A fogger tilts between two upright posts on a robot and is clamped at the chosen angle. On one side a gap remains between the fogger's steel cradle and the post; this part fills it.

- Gap: 53 mm, between two flat, parallel faces. The part is welded to the cradle and turns with it.
- Post: 6 mm steel, with an 8.2 mm pivot hole and, 26 mm below it, a curved slot 8.4 mm wide that allows 10° each way.
- Two M8 × 25 screws come through the post, with 3.6 mm of washers under each head. They are the pivot and the clamp.
- The clamp must hold against a 50 N push at the muzzle, 0.9 m away, shared with the other post.
- The part's face should cover the slot at every angle.
- Outdoors, with engine vibration.

Friction on the post's face holds the angle, so the part needs a broad, flat end and good threads. With 12 kN in the lock screw, this side alone gives 12 kN × 0.15 × 26 mm = 47 N m. The push asks 45 N m of both sides together.

The section is 30 × 50 mm. At full tilt the slot's far end reaches about 13 mm from the block's middle, so a half width of 15 mm still covers it. The height leaves 12 mm of steel beyond each screw's centre.

The two M8 threads are 26 mm apart and 18 mm deep. The screws reach 25 − 6 − 3.6 = 15.4 mm into them, so they clamp before they bottom.

A solid block weighs 0.6 kg, more than a welded box would. But it is one saw cut from flat bar and two tapped holes, and mild steel welds straight to the cradle.

CAD program (build123d, mm):

```python
"""Pivot block."""

from collections import namedtuple
from build123d import *

POST_Y = 148
POST_T = 6
LOCK_DROP = 26
CRADLE_T = 5
BOX_Y = (-84, 60)
PITCH = {3: 0.5, 4: 0.7, 5: 0.8, 6: 1, 8: 1.25, 10: 1.5}
LOW = (Align.CENTER, Align.CENTER, Align.MIN)
DOWN = (0, 0, -1)
Bore = namedtuple("Bore", "kind d at way depth pitch", defaults=[None])  # kind: drill, counterbore, ream, tap (blind) or tap through


def bores(table):
    """The room of machined holes. A blind thread has three pitches of core hole under it."""
    rooms = []
    for b in table:
        mouth = Plane(b.at, z_dir=b.way)
        room = Solid.make_cylinder(b.d / 2, b.depth, mouth)
        if b.kind == "tap":
            pitch = b.pitch or PITCH[b.d]
            room = room.fuse(Solid.make_cylinder((b.d - pitch) / 2, b.depth + 3 * pitch, mouth))
        rooms.append(room)
    return rooms


CRADLE_Y = (BOX_Y[0] - CRADLE_T, POST_Y - POST_T)
BLOCK_SECTION = (30, 50)
BLOCK_L = POST_Y - POST_T + CRADLE_Y[0]
PIVOT_BLOCK_BORES = [Bore("tap", 8, (0, s * LOCK_DROP / 2, BLOCK_L), DOWN, 18) for s in (-1, 1)]
length = BLOCK_L
table = PIVOT_BLOCK_BORES

with BuildPart() as block:
    Box(*BLOCK_SECTION, length, align=LOW)
    add(bores(table), mode=Mode.SUBTRACT)

result = block.part
```
